Each of a drone's four motors turns two folding blades; the hub joins them. Datum: the motor's top face on its axis.

- Motor: a 12 mm pilot, 4 mm high, and four M4 threads at (±13,±8), the longer spacing along the hub.
- Blades: pivots 44 mm either side of the axis. Each eye is 32 mm wide and 8 mm thick, between two 2 mm washers, with a wave washer 0.8 mm high below.
- Each eye turns on a steel bush, 9.8 mm wide and 16.8 mm long, clamped by an M6 x 30 bolt from above.
- A 5 mm plate lies on the hub, closes both stacks and holds the upper 2 mm of the bushes.
- Blades swing 90 degrees to each side of radial.
- Load: 5.7 kN outward per blade at 3,000 rpm, half of it on the plate; 15 N m of torque.
- Wet, outdoors; 1,600 a year.

The blades' pull must not bend the bolts, so each bush stands 2 mm deep in a 9.85 mm seat in the hub's ear. Less the bush's 0.3 mm lead, the seat bears 2,850 N / (9.8 x 1.7 mm²) = 171 MPa. That calls for 6061-T6 rather than a casting alloy, and for milled seats at an exact spacing.

Seen from above, the hub is a 120 x 32 mm slot shape, as wide as the blade eyes. The ears' tops lie at 14 mm. Between them a tower rises by the stack's 12.8 mm to 26.8 mm and carries the plate. It is 55.4 mm long, which clears the turning eyes by 0.3 mm.

The M6 threads are in the ears. Four M4 screws hold the hub to the motor, with their heads sunk 8 mm so that the plate lies flat. The ears are cut away by 3 mm underneath, and each flank of the tower has a pocket 2 mm deep.

CAD program (FreeCAD, mm):

```python
"""Hub."""

import FreeCAD as App
import Part
from FreeCAD import Vector

BLADE_PIVOT = 44
ROOT_R = 16
ROOT_T = 8
WASHER_T = 2
HUB_EAR = 14
HUB_SCREW = (13, 8)
WAVE_GAP = 0.8
BUSH_SEAT_D = 9.85
BUSH_SEAT = 2
BLADE_ROOM = WAVE_GAP + ROOT_T + 2 * WASHER_T
HUB_H = HUB_EAR + BLADE_ROOM
Z = Vector(0, 0, 1)
SIDES = (-1, 1)


def four(a, b):
    return [(i * a, j * b) for i in SIDES for j in SIDES]


def span(width, middle=0):
    return middle - width / 2, middle + width / 2


def slot(length, r, height):
    """An upright slot; length is between the centres of its ends."""
    x = length / 2
    a, b = Vector(-x, -r, 0), Vector(x, -r, 0)
    c, d = Vector(x, r, 0), Vector(-x, r, 0)
    wire = Part.Wire([
        Part.LineSegment(a, b).toShape(),
        Part.Arc(b, Vector(x + r, 0, 0), c).toShape(),
        Part.LineSegment(c, d).toShape(),
        Part.Arc(d, Vector(-x - r, 0, 0), a).toShape(),
    ])
    return Part.Face(wire).extrude(Vector(0, 0, height))


def brick(xs, ys, zs):
    sizes = [abs(end - start) for start, end in (xs, ys, zs)]
    return Part.makeBox(*sizes, Vector(min(xs), min(ys), min(zs)))


def holes(shape, places, way, d, depth):
    return shape.cut([Part.makeCylinder(d / 2, depth, Vector(*at), way) for at in places])


HUB_TOWER, HUB_FOOT, HUB_PILOT = 2 * (BLADE_PIVOT - ROOT_R) - 0.6, 3, 12
HUB_POCKET = dict(xs=span(36), zs=(HUB_EAR + 1, HUB_H - 3), deep=2, r=3.5)

hub = slot(2 * BLADE_PIVOT, ROOT_R, HUB_H)
for s in SIDES:
    hub = hub.cut(brick((s * HUB_TOWER / 2, s * 70), span(40), (HUB_EAR, HUB_H)))
    hub = hub.cut(brick((s * HUB_TOWER / 2, s * 70), span(40), (0, HUB_FOOT)))
    pocket = brick(HUB_POCKET["xs"], (s * ROOT_R, s * (ROOT_R - HUB_POCKET["deep"])), HUB_POCKET["zs"])
    corners = [e for e in pocket.Edges if e.BoundBox.YLength > HUB_POCKET["deep"] / 2]
    hub = hub.cut(pocket.makeFillet(HUB_POCKET["r"], corners))
hub = holes(hub, [(s * BLADE_PIVOT, 0, 0) for s in SIDES], Z, 6, HUB_H)
hub = holes(hub, [(s * BLADE_PIVOT, 0, HUB_EAR) for s in SIDES], -Z, BUSH_SEAT_D, BUSH_SEAT)
hub = holes(hub, [(*p, 0) for p in four(*HUB_SCREW)], Z, 4.5, HUB_H)
hub = holes(hub, [(*p, HUB_H) for p in four(*HUB_SCREW)], -Z, 8, 8)
hub = holes(hub, [(0, 0, 0)], Z, HUB_PILOT, HUB_H)

result = hub.removeSplitter()
Part.show(result)
```
